Three motors drive a welding robot's upper arm from behind, through a greased gear room that this plate closes. Positions (sideways, up) count from the arm's axis. The motors, each with a 50 mm spigot, 3 mm high, a 45 x 2.5 mm O-ring in front of it and four M5 screws on a 70 mm circle, sit at (0, 72), (60.6, -35) and (-55.4, -32); their 16 mm shafts reach through. On the gear side the plate holds a bearing, 28 x 8 mm, at (0, 0) and a bush, 33 x 8 mm, at (45.7, 57), which is pushed with up to 500 N. The room's rim is 206 mm wide and runs from -80 to 113, with M5 screws at (±45, -74.5), (±97.5, -48), (±97.5, 40) and (±60, 105.5) and 5 mm dowels at (±97.5, 20). A hood is screwed to the plate's side edges at heights 2 and 54. It also needs a grease filler and an earth point. 1,000 a year.

What matters is where the bores lie relative to each other, since they set the gear centres. The part is flat, so I mill it from 6061 plate; a casting would need a pattern and still be machined on both faces.

It is 16 mm thick. Bearing and bush seats go 9 mm deep from the gear side, the last millimetre being relief for the inner rings, and leave a 7 mm floor. The bores for the motor spigots go 5 mm deep from the rear, with 21 mm holes for the shafts; the spigots fill 3 mm of that, and the 2 mm left squeeze the O-rings, which keep the grease in. The motors' screw holes are blind, 10 mm deep, so grease can't creep out along the threads; the nearest passes the bush with about 4 mm of metal between them.

The heads of the rim screws are sunk 6 mm. The hood's M4 threads go into the edge, which the thickness allows, and an M10 filler and an M5 earth thread fill free places.

CAD program (CadQuery, mm):

```python
"""Motor plate. Closes the elbow's gear room.

X is sideways and Y up, from an origin 120 mm under the arm's axis; Z runs forward along the arm, with the gear side at -165 and the motors' side at -181.
"""

import math
import cadquery as cq


def polar(radius, angle, about=(0, 0)):
    return about[0] + radius * math.cos(math.radians(angle)), about[1] + radius * math.sin(math.radians(angle))


def heading(a, b):
    return math.degrees(math.atan2(b[1] - a[1], b[0] - a[0]))


def meet(a, from_a, b, from_b):
    """The point at the two distances from a and b, on the right of the line from a to b."""
    gap = math.dist(a, b)
    return polar(from_a, heading(a, b) - math.degrees(math.acos((from_a**2 + gap**2 - from_b**2) / (2 * from_a * gap))), a)


def bolt_circle(diameter, count, start=0, about=(0, 0)):
    return [polar(diameter / 2, start + 360 * k / count, about) for k in range(count)]


ELBOW_RISE = 120
LEFT, RIGHT = 1, -1
LEAD_IN = 0.5
BUSHES = {"32005": 54, "6000": 33}
BUSH_THROW = 1
CLEARANCE = {3: 3.4, 4: 4.5, 5: 5.5, 6: 6.6, 8: 9, 10: 11, 16: 18.5}
CAP_HEAD = {3: (5.5, 2.5), 4: (7, 3), 5: (8.5, 4), 6: (10, 5), 8: (13, 6), 10: (16, 8), 16: (24, 14)}  # ISO 4762: head, key
BEARINGS = {
    "32916": (80, 110, 20, 560), "32914": (70, 100, 20, 490), "32912": (60, 85, 17, 290), "32909": (45, 68, 15, 190), "32005": (25, 47, 15, 110),
    "22204": (20, 47, 18, 150), "71811": (55, 72, 9, 81), "7005": (25, 47, 12, 75), "3002": (15, 32, 13, 43), "6009": (45, 75, 16, 240), "6004": (20, 42, 12, 68),
    "6003": (17, 35, 10, 39), "6002": (15, 32, 9, 30), "6001": (12, 28, 8, 21), "6000": (10, 26, 8, 19), "6804": (20, 32, 7, 18), "6901": (12, 24, 6, 11), "6900": (10, 22, 6, 10),
}
ELBOW_EARTH_AT = (-48, 140)
GEARBOX = [(-73, 70, 30), (73, 70, 30), (46, 176, 57), (-46, 176, 57)]
GEARBOX_REAR = -165
PLATE_REAR = -181
PLATE_BOLTS = [(side * y, z) for y, z in ((45, 45.5), (97.5, 72), (97.5, 160), (60, 225.5)) for side in (1, -1)]
PLATE_DOWELS = [(97.5, 140), (-97.5, 140)]
HOOD_SCREWS = (122, 174)
SMALL_PINION = 14
ROLL_TEETH = 132
LAY_TEETH = 84
BEND_TEETH = 126
TWIST_TEETH = 114
TUBE_AT = (0, ELBOW_RISE)
ROLL_MOTOR_AT = (0, ELBOW_RISE + 72)
LAY_AT = meet(TUBE_AT, (SMALL_PINION + ROLL_TEETH) / 2, ROLL_MOTOR_AT, (SMALL_PINION + LAY_TEETH) / 2)
LAY_THROW = heading(TUBE_AT, LAY_AT) - 90
LAY_BUSH_AT = polar(-BUSH_THROW, LAY_THROW, LAY_AT)
BEND_MOTOR_AT, TWIST_MOTOR_AT = (polar((SMALL_PINION + count) / 2, angle, TUBE_AT) for count, angle in ((BEND_TEETH, -30), (TWIST_TEETH, -150)))
SMALL_MOTOR = dict(square=60, length=132, spigot=50, circle=70, screw=5, flange=8, shaft=16, nose=17, socket=10)


def belt(circles, start, end):
    """A plate within the outline that a belt takes round circles (x, y, r), listed anticlockwise."""
    pairs = list(zip(circles, circles[1:] + circles[:1]))
    normals = [heading(a, b) - math.degrees(math.acos((a[2] - b[2]) / math.dist(a[:2], b[:2]))) for a, b in pairs]
    first = circles[0]
    outline = cq.Workplane("XY", origin=(0, 0, start)).moveTo(*polar(first[2], normals[-1], first))
    for (a, b), before, after in zip(pairs, normals[-1:] + normals, normals):
        outline = outline.threePointArc(polar(a[2], before + (after - before) % 360 / 2, a), polar(a[2], after, a))
        outline = outline.lineTo(*polar(b[2], after, b))
    return outline.close().extrude(end - start)


def holes(spots, diameter, start, end, on="XY"):
    return cq.Workplane(on).workplane(offset=start).pushPoints(spots).circle(diameter / 2).extrude(end - start)


def counterbores(spots, screw, top, seat, end):
    return holes(spots, CAP_HEAD[screw][0] + 1.5, top, seat).union(holes(spots, CLEARANCE[screw], seat, end))


def bore(start, *steps, at):
    """A bore of narrowing steps (diameter, up to), with a lead-in on each."""
    way = math.copysign(1, steps[0][1] - start)
    corners, z = [(0, start)], start
    for d, end in steps:
        corners += [(d / 2 + LEAD_IN, z), (d / 2, z + way * LEAD_IN), (d / 2, end)]
        z = end
    corners.append((0, z))
    return cq.Workplane("XZ").polyline(corners).close().revolve(360, (0, 0, 0), (0, 1, 0)).translate((*at, 0))


def seat(bearing, mouth, way, at):
    """A blind seat for a bearing, or for its eccentric bush, whose floor clears the inner ring."""
    _, outside, width, _ = BEARINGS[bearing]
    return bore(mouth, (BUSHES.get(bearing, outside), mouth + way * width), at=at).union(
        holes([at], outside - 5, mouth, mouth + way * (width + 1))
    )


def motor_bolts(motor, about=(0, 0), turn=45):
    return bolt_circle(motor["circle"], 4, turn, about)


SMALL_MOTORS_AT = {"roll": ROLL_MOTOR_AT, "bend": BEND_MOTOR_AT, "twist": TWIST_MOTOR_AT}
PLATE_PLUG = (-62, 176)
HOOD_SCREW_Z = (GEARBOX_REAR + PLATE_REAR) / 2 - 1

plate = (
    belt(GEARBOX, PLATE_REAR, GEARBOX_REAR)
    .cut(seat("6001", GEARBOX_REAR, -1, TUBE_AT))
    .cut(seat("6000", GEARBOX_REAR, -1, LAY_BUSH_AT))
)
for spot in SMALL_MOTORS_AT.values():
    plate = plate.cut(bore(PLATE_REAR, (SMALL_MOTOR["spigot"], PLATE_REAR + 5), (21, GEARBOX_REAR), at=spot))
    plate = plate.cut(holes(motor_bolts(SMALL_MOTOR, spot), 5, PLATE_REAR, PLATE_REAR + 10))
plate = (
    plate.cut(counterbores(PLATE_BOLTS, 5, PLATE_REAR, PLATE_REAR + 6, GEARBOX_REAR))
    .cut(holes(PLATE_DOWELS, 5, GEARBOX_REAR, GEARBOX_REAR - 7))
    .cut(holes([PLATE_PLUG], 10, PLATE_REAR, GEARBOX_REAR))
    .cut(holes([ELBOW_EARTH_AT], 5, PLATE_REAR, PLATE_REAR + 10))
)
for side in (LEFT, RIGHT):
    plate = plate.cut(holes([(y, HOOD_SCREW_Z) for y in HOOD_SCREWS], 4, side * 104, side * 94, "YZ"))

result = plate
```
